At the foot of a sliding mast tube, 25.14 mm over its paint and with a 0.8 mm wall, something must guide it in the 30.4 mm bore of the outer tube and stop it from being pulled out. The sliding tube has two opposed 7 mm holes whose axis, the datum, is 8 mm above its foot; the stop is the end of a fixed sleeve, 26.4 mm inside and 30.1 mm outside, 40 mm below the outer tube's mouth, and at least 70 mm of the sliding tube must remain below that mouth. The part sees tugs of 200 N, a side force of 60 N and rain, has to be fitted without tools, and is needed 50,000 times a year.

A C-shaped ring that clips on from the tube's foot does both jobs. Acetal suits it: it slides well on bare steel and springs back after opening. The ring is moulded in one piece, with a 3 mm slit.

Two 6.2 mm pips drop into the holes and reach through the wall. Their upper halves are ramps, which ride over the tube's end; their lower halves are full depth and take the tug: 100 / (6.2 × 0.8) = 20 MPa each. Once inside the outer tube, the ring has 0.15 mm a side to open, against 0.8 mm of pip in the wall, so it cannot unclip.

The outside is parallel, 30.1 mm across, and guides the foot. The ring reaches 34 mm above the pips, so 40 + 34 + 8 = 82 mm of tube stays inside. It ends 6 mm below them, 2 mm short of the tube's foot.

The part in OpenSCAD (millimetres):

```openscad
// Upper stop ring.

$fn = 96;

DRAFT = 0.6;
SLOPE = tan(DRAFT);
LOWER_D = 38;
MIDDLE_D = 32;
TOP_D = 25;
TUBE_WALL = 0.8;  // EN 10305-3 tube with its inside bead scarfed
COAT = 0.07;      // powder coat
SLIT = 3;
PIP_D = 6.2;
STOP_LOW = -6;    // a stop ring's ends from its pips
STOP_TOP = 34;
STOP_GAP = 0.15;  // a stop ring's play a side

// A [radius, height] profile revolved about Z.
module revolved(profile) {
    rotate_extrude() polygon(profile);
}

// The gap in a split ring, narrowest at height z.
module slit(z) {
    narrow = SLIT / 2;
    wide = narrow + STOP_TOP * tan(2 * DRAFT);
    translate([0, LOWER_D, z])
        rotate([90, 0, 0])
            linear_extrude(height = LOWER_D)
                polygon([
                    [-wide, -STOP_TOP], [wide, -STOP_TOP], [narrow, 0],
                    [wide, STOP_TOP], [-wide, STOP_TOP], [-narrow, 0],
                ]);
}

inner_d = TOP_D;
outer_d = MIDDLE_D;

// C-ring with two pips: guides the inner tube's foot and keeps it from pulling out
r = inner_d / 2 + COAT;
outside = outer_d / 2 - TUBE_WALL - STOP_GAP;
tip = inner_d / 2 - TUBE_WALL;
half = PIP_D / 2;

// their upper halves are lead-in ramps
module pips() {
    intersection() {
        rotate([0, 90, 0]) cylinder(r = half, h = outer_d, center = true);
        revolved([[tip, -half], [r + 0.2, -half], [r + 0.2, half], [tip, 0]]);
    }
}

module ring() {
    difference() {
        revolved([
            [r, 0], [r - STOP_LOW * SLOPE, STOP_LOW], [outside, STOP_LOW],
            [outside, STOP_TOP], [r + STOP_TOP * SLOPE, STOP_TOP],
        ]);
        slit(0);
    }
    pips();
}

ring();
```
